Please design the rear wall of a small field robot's hull. It closes a welded tub of 2.5 mm 5052 sheet.

Datum: the hull's underside and middle line, right positive. The rear face is flat to 205 mm each side. From there the hull widens to 268 mm at its sides, 109 mm further forward. The cover's underside passes 84 mm up at the rear face and climbs forward at 32°.

The wall carries:

- a battery switch at +82, 44 up: neck Ø35, two M4 screws 54 apart, level;
- four fittings with M22 shanks at +8, -32, -76 and -116, 44 up;
- two exhaust fans at ±168, 42 up: 60 mm square, M4 on a 50 mm square, air bore Ø58. Fingers must not reach the blades. Outside, a hood on the same four screws keeps rain and spray out of each fan's opening.

Rain and mud outside. 20 a year.

One folded sheet can close the back and both tapered corners, which leaves the welder only the seams to floor, sides and the cover's rim. I use 2.5 mm 5052-H32, the same as the tub: it folds without cracking and welds to its neighbour at equal thickness.

The blank is laser-cut with every opening in it, then each cheek is folded forward by 60°. The rear wall is 84 mm high. The cheeks' top edges climb with the cover to 152 mm where they meet the sides.

The switch gets a 36 mm hole and the four fittings 22.5 mm holes. All M4 screws get 4.5 mm.

A separate fan guard would be one more piece, so the grilles are cut into the wall: nine level slots, 4 mm wide at 6.5 mm pitch, their lengths following a Ø56 circle. That is too narrow for a finger, leaves 2.5 mm webs, and opens about 1,500 mm² for each fan.

The model, in build123d:

```python
"""Tail, drawn where it stands in the robot: x runs aft, y to the right and z up.
The hull's underside lies at z = 272, and the rear face at x = 320."""

import math
from build123d import *

def polar(origin, length, angle):
    return origin[0] + length * math.cos(math.radians(angle)), origin[1] + length * math.sin(math.radians(angle))


def tan(angle):
    return math.tan(math.radians(angle))


def cos(angle):
    return math.cos(math.radians(angle))


HULL_Y, END_Y, CHEEK_ANGLE, WALL = 268, 205, 30, 2.5
NOSE_X, TAIL_X, FLOOR_Z, DECK_Z = -548, 320, 272, 505
DECK_X, FRONT_SLOPE, REAR_SLOPE, COVER_T = (-265, 86), 16, 32, 2
CHEEK_L = (HULL_Y - END_Y) / tan(CHEEK_ANGLE)
PANEL_HOLE = 22.5
TAIL_Z, ISOLATOR_Y, ISOLATOR_HOLE, ISOLATOR_SCREWS, CHARGE_Y, ANTENNA_Y, START_Y = 316, 82, 36, 54, 8, (-32, -76), -116
FAN_Y = 168
FAN_Z = 314
FAN_SCREWS = 50
GRILLE_D, GRILLE_SLOTS, GRILLE_SLOT_W, GRILLE_PITCH = 56, 9, 4, 6.5  # too narrow for a finger
CLEAR = {3: 3.4, 4: 4.5, 5: 5.5, 6: 6.6, 8: 9, 10: 11}


def rounded(corners):
    """A polygon through (x, y, corner radius)."""
    with BuildSketch() as outline:
        with BuildLine():
            Polyline(*[c[:2] for c in corners], close=True)
        make_face()
        for x, y, radius in corners:
            if radius:
                fillet(outline.vertices().sort_by_distance((x, y, 0))[0], radius)
    face = outline.face()
    return face if face.normal_at().Z > 0 else -face


def strip(middle, thick):
    """The section of a bent sheet about its middle line; the inside radius is one thickness."""
    ways = [math.degrees(math.atan2(b[1] - a[1], b[0] - a[0])) for a, b in zip(middle, middle[1:])]
    turns = [0, *((b - a + 180) % 360 - 180 for a, b in zip(ways, ways[1:])), 0]
    left, right = [[(*polar(p, hand * thick / 2 / cos(turn / 2), way + turn / 2 + 90), turn and (thick if turn * hand > 0 else 2 * thick))
                    for p, way, turn in zip(middle, ways[:1] + ways, turns)] for hand in (1, -1)]
    return rounded(right + left[::-1])


def grid(size):
    return sorted({(i * size[0] / 2, j * size[1] / 2) for i in (-1, 1) for j in (-1, 1)})


def roof_line(drop, x0=NOSE_X - 20, x1=TAIL_X + 20):
    """The side view of a surface that lies drop below the cover's top."""
    front, rear, z = DECK_X[0] + drop * tan(FRONT_SLOPE / 2), DECK_X[1] - drop * tan(REAR_SLOPE / 2), DECK_Z - drop
    return [(x0, z - (front - x0) * tan(FRONT_SLOPE)), (front, z), (rear, z), (x1, z - (x1 - rear) * tan(REAR_SLOPE))]


def roof_plane(x, y=0, drop=0):
    """That surface's plane at (x, y), its x running aft."""
    _, (front, z), (rear, _), _ = roof_line(drop)
    angle = FRONT_SLOPE if x < front else -REAR_SLOPE if x > rear else 0
    return Plane((x, y, z + (x - (front if x < front else rear)) * tan(angle)), (1, 0, tan(angle)), (-tan(angle), 0, 1))


def plan(inset):
    """The hull from above, inset from its skin: the corners on the +y side, from nose to tail."""
    end, side = END_Y - inset * tan(45 - CHEEK_ANGLE / 2), CHEEK_L + inset * tan(CHEEK_ANGLE / 2)
    return [(NOSE_X + inset, end), (NOSE_X + side, HULL_Y - inset), (TAIL_X - side, HULL_Y - inset), (TAIL_X - inset, end)]


def end_wall(way):
    """The nose (-1) or the tail (1) with its two cheeks, whose top edges climb to the sides."""
    end, side = plan(WALL / 2)[:2] if way < 0 else plan(WALL / 2)[:1:-1]
    along = Vector(side[0] - end[0], side[1] - end[1]).normalized()
    length = math.dist(end, side) - WALL / 2 * tan(CHEEK_ANGLE / 2)
    tip = Vector(end) + along * length
    low = roof_plane(end[0] + way * WALL / 2, 0, COVER_T).origin.Z
    high = roof_plane(tip.X + way * WALL / 4, 0, COVER_T).origin.Z
    with BuildPart() as wall:
        with BuildSketch(Plane.XY.offset(FLOOR_Z)):
            add(strip([(tip.X, -tip.Y), (end[0], -end[1]), end, (tip.X, tip.Y)], WALL))
        extrude(amount=low - FLOOR_Z)
        for hand in (-1, 1):
            run = Vector(along.X, hand * along.Y)
            with BuildSketch(Plane((end[0], hand * end[1], low), run, run.cross(Vector(0, 0, 1)))):
                Polygon((1.5 * WALL, 0), (length, 0), (length, high - low), align=None)
            extrude(amount=WALL / 2, both=True)
    return wall.part


with BuildPart() as tail:
    add(end_wall(1))
    with BuildSketch(Plane.YZ.offset(TAIL_X)):
        with Locations((ISOLATOR_Y, TAIL_Z)):
            Circle(ISOLATOR_HOLE / 2)
            with Locations(*grid((ISOLATOR_SCREWS, 0))):
                Circle(CLEAR[4] / 2)
        with Locations(*[(y, TAIL_Z) for y in (CHARGE_Y, *ANTENNA_Y, START_Y)]):
            Circle(PANEL_HOLE / 2)
        with Locations((-FAN_Y, FAN_Z), (FAN_Y, FAN_Z)):
            with Locations(*grid((FAN_SCREWS, FAN_SCREWS))):
                Circle(CLEAR[4] / 2)
            for k in range(GRILLE_SLOTS):
                rise = (k - (GRILLE_SLOTS - 1) / 2) * GRILLE_PITCH
                with Locations((0, rise)):
                    SlotOverall(round(math.sqrt(GRILLE_D ** 2 - 4 * rise ** 2)), GRILLE_SLOT_W)
    extrude(amount=-WALL, mode=Mode.SUBTRACT)

result = tail.part
```
